We need the outer skin for front, top and rear of a bench machine, 1,200 a year. Coordinates in mm from the left face, front face and bench.

- Side plates, 1,030 apart outside, rise from z 210.8 at the front to z 248.5 at y 540, then level to y 668.5. The floor between them has its underside at z 10.
- Lid (x 36–845) and control panel (x 846–994) lie flush in the slope and reach down the front to z 185. The lid's hinge ends 484 up the slope, the panel 480; the panel's rear left corner has a 25 x 21 notch to be filled.
- A tube cover takes x 36–994 from y 586 over the rear edge down to z 151.
- Even gaps of 1, but none behind the hinge.
- Rear wall (x, z): fan, 115 opening, M4 on 105 square, at (452, 72), fingers kept out; mains inlet 27.2 x 31.2, M3 40 apart in x, at (935, 50); switch 19 x 12.7 at (935, 100); network socket 14.8 x 16.8 at (880, 50); filler neck 20 at (105, 110); ledges, M4, z 70, x 194, 354, 609, 769; outlet slots for the radiator's warm air within x 976–1020, z 25–119.

One piece of 1.52 mm DC01 steel makes front, top and rear, so no joint crosses the visible top. It is laser cut flat, with all openings, then bent three times: 5 mm outside radius at the rear edge, the slight 4 degree bend at y 540, and a 15 mm radius at the nose. The seams to the side plates are welded and ground before powder coating.

Lid, panel and tube cover take most of the top. What remains is a frame: 35 mm strips along both sides and a band about 100 mm wide between lid and tube cover, which ties the sides together behind the hinge. A small tongue fills the panel's notch.

The fan's guard is cut from the wall itself, with 2 mm bars and fourteen 6 mm gaps across the 115 mm opening, so no separate grille is bought. The blades run about 11 mm behind the wall's outer face. ISO 13857 asks for 10 mm behind slots of 6 mm, but for 100 mm behind slots of 10.5 mm, so wider gaps would not keep fingers out. A 5 mm bar across the middle, in front of the fan's own strut, stiffens the guard: 30 N pushes a 2 mm bar aside by 0.1 mm, where one running the full 115 mm would give way by 1.1 mm. The snap-in and screwed fittings get plain cutouts 0.2 to 0.3 mm over their bodies.

The part in FreeCAD (millimetres):

```python
"""Shell."""

import FreeCAD as App
import Part
from FreeCAD import Vector
from math import cos, radians, tan

W, D, H, FOOT = 1030, 670, 250, 10
T = 1.52
SLOPE, KINK_Y, NOSE_R, REAR_R = 4, 540, 15, 5
NOSE_Z = H - KINK_Y * tan(radians(SLOPE))
# the sloping top: x across, y up the slope
DECK = App.Placement(Vector(0, 0, NOSE_Z), App.Rotation(Vector(1, 0, 0), SLOPE))
MARGIN, GAP, SILL_Z = 35, 1, 184
LID_X1 = 845
LID_Y = 480
PANEL_X, PANEL_TAB = LID_X1 + GAP, (25, 21)
COVER_Y, COVER_Z = 585, 150
HINGE_Y = LID_Y + 2
LEFT_LEDGE = (175, 373)
RIGHT_LEDGE = (592, 786)
FAN_AT = (452, 72)
FAN_D = 115


def grid(at, dx, dy=0):
    return [(at[0] + i * dx / 2, at[1] + j * dy / 2) for i in ((-1, 1) if dx else (0,)) for j in ((-1, 1) if dy else (0,))]


def span(ends):
    return ends[1] - ends[0]


def middle(ends):
    return sum(ends) / 2


INLET_AT = (935, 50)
SWITCH_AT = (935, 100)
DATA_AT = (880, 50)
FAN_HOLES = grid(FAN_AT, 105, 105)
INLET_HOLES = grid(INLET_AT, 40)
LEDGE_HOLES = [p for ends in (LEFT_LEDGE, RIGHT_LEDGE) for p in grid((middle(ends), 70), 160)]
TANK_AT = (105, 620)
FILLER_Z = 110
FILLER_D = 20
FILLER_AT = (TANK_AT[0], FILLER_Z)


def block(x, y, z):
    return Part.makeBox(span(x), span(y), span(z), Vector(x[0], y[0], z[0]))


def prism(points, direction):
    return Part.Face(Part.makePolygon(points + points[:1])).extrude(direction)


def hull(points, nose_r, rear_r):
    """A solid across the whole width, with its nose and top rear edge rounded."""
    solid = prism([Vector(0, y, z) for y, z in points], Vector(W, 0, 0))
    for (y, z), radius in ((points[3], nose_r), (points[1], rear_r)):
        edges = [e for e in solid.Edges if all(abs(v.Y - y) < 1e-4 and abs(v.Z - z) < 1e-4 for v in e.Vertexes)]
        solid = solid.makeFillet(radius, edges)
    return solid


def rear_hole(at, d):
    return Part.makeCylinder(d / 2, T, Vector(at[0], D, at[1]), Vector(0, -1, 0))


def rear_rect(at, size):
    (x, z), (w, h) = at, size
    return block((x - w / 2, x + w / 2), (D - T, D), (z - h / 2, z + h / 2))


def rear_slot(at, length, d):
    """An upright slot with round ends."""
    (x, z), r, s = at, d / 2, (length - d) / 2
    a, b = Vector(x + r, D, z - s), Vector(x + r, D, z + s)
    c, e = Vector(x - r, D, z + s), Vector(x - r, D, z - s)
    outline = Part.Wire([
        Part.LineSegment(a, b).toShape(),
        Part.Arc(b, Vector(x, D, z + s + r), c).toShape(),
        Part.LineSegment(c, e).toShape(),
        Part.Arc(e, Vector(x, D, z - s - r), a).toShape(),
    ])
    return Part.Face(outline).extrude(Vector(0, -T, 0))


CASE_LINE = [(D, FOOT), (D, H), (KINK_Y, H), (0, NOSE_Z), (0, FOOT)]
INNER_LINE = [
    (D - T, FOOT),
    (D - T, H - T),
    (KINK_Y + T * tan(radians(SLOPE / 2)), H - T),
    (T, NOSE_Z + T * tan(radians(SLOPE)) - T / cos(radians(SLOPE))),
    (T, FOOT),
]

shell = hull(CASE_LINE, NOSE_R, REAR_R).cut(hull(INNER_LINE, NOSE_R - T, REAR_R - T))

tab_x, tab_y = PANEL_X + PANEL_TAB[0] - GAP, LID_Y - PANEL_TAB[1] + GAP
opening = prism(
    [Vector(x, y, -5) for x, y in (
        (MARGIN, 10), (W - MARGIN, 10), (W - MARGIN, LID_Y + GAP), (tab_x, LID_Y + GAP), (tab_x, tab_y),
        (PANEL_X, tab_y), (PANEL_X, HINGE_Y + 2), (MARGIN, HINGE_Y + 2))],
    Vector(0, 0, 10),
)
opening.Placement = DECK
shell = (
    shell.cut(opening)
    .cut(block((MARGIN, W - MARGIN), (0, 20), (SILL_Z, H)))
    .cut(block((MARGIN, W - MARGIN), (COVER_Y, D), (COVER_Z, H)))
)

# a finger guard over the fan's whole outlet, with a cross bar in front of the fan's strut
bars = [rear_rect((FAN_AT[0] + 8 * (i - 6.5), FAN_AT[1] + z), (6, 55)) for i in range(14) for z in (-30, 30)]
outlet = rear_hole(FAN_AT, FAN_D)
guard = [bar.common(outlet) for bar in bars]
shell = shell.cut(Part.makeCompound(guard))

# rear wall
cuts = [rear_hole(at, 4.5) for at in FAN_HOLES + LEDGE_HOLES]
cuts += [rear_hole(at, 3.4) for at in INLET_HOLES]
cuts.append(rear_hole(FILLER_AT, FILLER_D + 1))
cuts += [rear_slot((980 + 12 * i, 72), 94, 8) for i in range(4)]
for at, size in ((INLET_AT, (27.5, 31.5)), (SWITCH_AT, (19.2, 12.9)), (DATA_AT, (15, 17))):
    # fused IEC 60320 C14 inlet, rocker switch, RJ45 coupler
    cuts.append(rear_rect(at, size))
shell = shell.cut(Part.makeCompound(cuts))

result = shell.removeSplitter()
Part.show(result)
```
